Six earring bars are glued across a pair of upright supports inside a mirror door. This is the support; each door needs two, which makes 40,000 a year.

- Bars: 20 mm high, at 58 mm pitch, lying flat on the support. Their ends are 133 mm from the door's centreline.
- The door frame's flat rear face, 15 mm thick, runs from 114 to 150 mm from the centreline. The box wall begins at 138 mm and must stay clear.
- Earring posts stick out behind the bars, whose upper part is 5 mm thinner at the rear. Posts and their clips need about 15 mm before the door's lining, which lies 4 mm below the frame's face.
- A user pressing an earring home pushes a bar towards the door with 20 N.
- Nothing may show on the front of the door.

Thickness comes from the earrings. Behind a bar's thin part there are already 5 mm in the bar and 4 mm down to the lining; a 9 mm batten makes that 18 mm, against the 15 needed.

The length is that of the rack: five pitches of 58 mm plus one bar of 20 mm, or 310 mm. The width is 18 mm, which fits on the frame between the mirror's edge and the box wall and ends level with the bars.

It is a sawn MDF strip with eased edges, painted. The 20 N push only presses it onto the frame, so two screws are enough. Their holes are 116 mm above and below the middle, halfway between two bars, where the heads do not disturb the glue joints and can still be reached with the bars on. The holes are 3.2 mm, countersunk to 6 mm. A 20 mm screw enters the frame by 11 mm and leaves 4 mm of wood in front.

CAD program (FreeCAD, mm):

```python
"""Batten."""

import FreeCAD as App
import Part
from FreeCAD import Vector

EDGE_R = 1  # eased edges of the boards
SCREW_HOLE = 3.2
SCREW_SINK = 6
STRIP_T = 9
BATTEN_W = 18
EAR_BARS, EAR_PITCH, EAR_H = 6, 58, 20
BATTEN_L = (EAR_BARS - 1) * EAR_PITCH + EAR_H
BATTEN_SCREWS = (-(EAR_BARS / 2 - 1) * EAR_PITCH, (EAR_BARS / 2 - 1) * EAR_PITCH)


def board(length, width, thickness):
    """A strip along x with eased edges, its upper face on z = 0."""
    strip = Part.makeBox(
        length, width, thickness, Vector(-length / 2, -width / 2, -thickness)
    )
    long_edges = [e for e in strip.Edges if abs(e.tangentAt(e.FirstParameter).x) > 0.9]
    return strip.makeFillet(EDGE_R, long_edges)


batten = board(BATTEN_L, BATTEN_W, STRIP_T)
for x in BATTEN_SCREWS:
    hole = Part.makeCylinder(SCREW_HOLE / 2, STRIP_T + 2, Vector(x, 0, -STRIP_T - 1))
    # a 90 degree sink is as deep as its radius
    sink = Part.makeCone(
        SCREW_SINK / 2, 0, SCREW_SINK / 2, Vector(x, 0, 0), Vector(0, 0, -1)
    )
    batten = batten.cut(hole).cut(sink)

result = batten
Part.show(result)
```
